A pushrod steers a drone's rudder through this small lever, which sits on the lower end of a 4 mm rudder post and swings 25° each way. The rod's ball is held by an M2 screw from above, 11 mm from the post's axis; on the side away from the ball the post has a flat 1.5 mm off its axis and 7 mm long, which can be reached by a key from that side only, and on that side the lever must fit into a half cup 11.5 mm across and 5.6 mm high. Normal loads are below 10 N, but a stalled servo pushes with 109 N, it works in damp air, and 300 are needed a year.

The 109 N of a stalled servo makes 1.2 N m on the post, and the grip on the post decides the design. I use a 5 mm aluminium plate, laser cut, then drilled and tapped, and black anodised against damp.

The hub is 11 mm across with a 4.05 mm bore, so 3.5 mm of metal is left for an M2.5 set screw that presses on the flat. The screw's flat point is only 1.5 mm across, so at stall the flat pushes on the point's rim with about 1.2 N m / 0.75 mm = 1600 N, or roughly 115 MPa of shear in its thread. Plate of 5052-H32 yields in shear at about 110 MPa and breaks at about 140 MPa, so the thread should outlast a rare jam but may give a little. I would still test it, and check the screw for play after any jam.

The arm narrows from about 7 to 6 mm. Beside the hub it bends with 109 N × 5.5 mm, only about 15 MPa, so it could be thinner, but the set screw needs the plate's thickness round it. The ball's screw goes into an M2 thread in the arm's end, which saves a nut.

The part in FreeCAD (millimetres):

```python
"""Tiller."""

import FreeCAD as App
import Part
from FreeCAD import Vector

RUDDER_ROD_D = 4
TILLER = 11
TILLER_T = 5
TILLER_HUB = 5.5


def rod(d, start, end):
    way = Vector(*end) - Vector(*start)
    return Part.makeCylinder(d / 2, way.Length, Vector(*start), way)


z0 = -TILLER_T / 2

hub = Part.makeCylinder(TILLER_HUB, TILLER_T, Vector(0, 0, z0))
# half a turn keeps the seam of the round end inside the arm
tip = Part.makeCylinder(3, TILLER_T, Vector(TILLER, 0, z0))
tip = tip.rotated(Vector(TILLER, 0, 0), Vector(0, 0, 1), 180)
outline = Part.makePolygon([
    Vector(3.5, -3.6, z0),
    Vector(TILLER + 0.2, -2.9, z0),
    Vector(TILLER + 0.2, 2.9, z0),
    Vector(3.5, 3.6, z0),
    Vector(3.5, -3.6, z0),
])
arm = Part.Face(outline).extrude(Vector(0, 0, TILLER_T))

tiller = hub.multiFuse([arm, tip]).removeSplitter()
tiller = tiller.cut(Part.makeCylinder(RUDDER_ROD_D / 2 + 0.025, TILLER_T + 2, Vector(0, 0, z0 - 1)))
tiller = tiller.cut(Part.makeCylinder(1, TILLER_T + 2, Vector(TILLER, 0, z0 - 1)))
tiller = tiller.cut(rod(2.5, (0, 0, 0), (-10, 0, 0)))

result = tiller.removeSplitter()
Part.show(result)
```
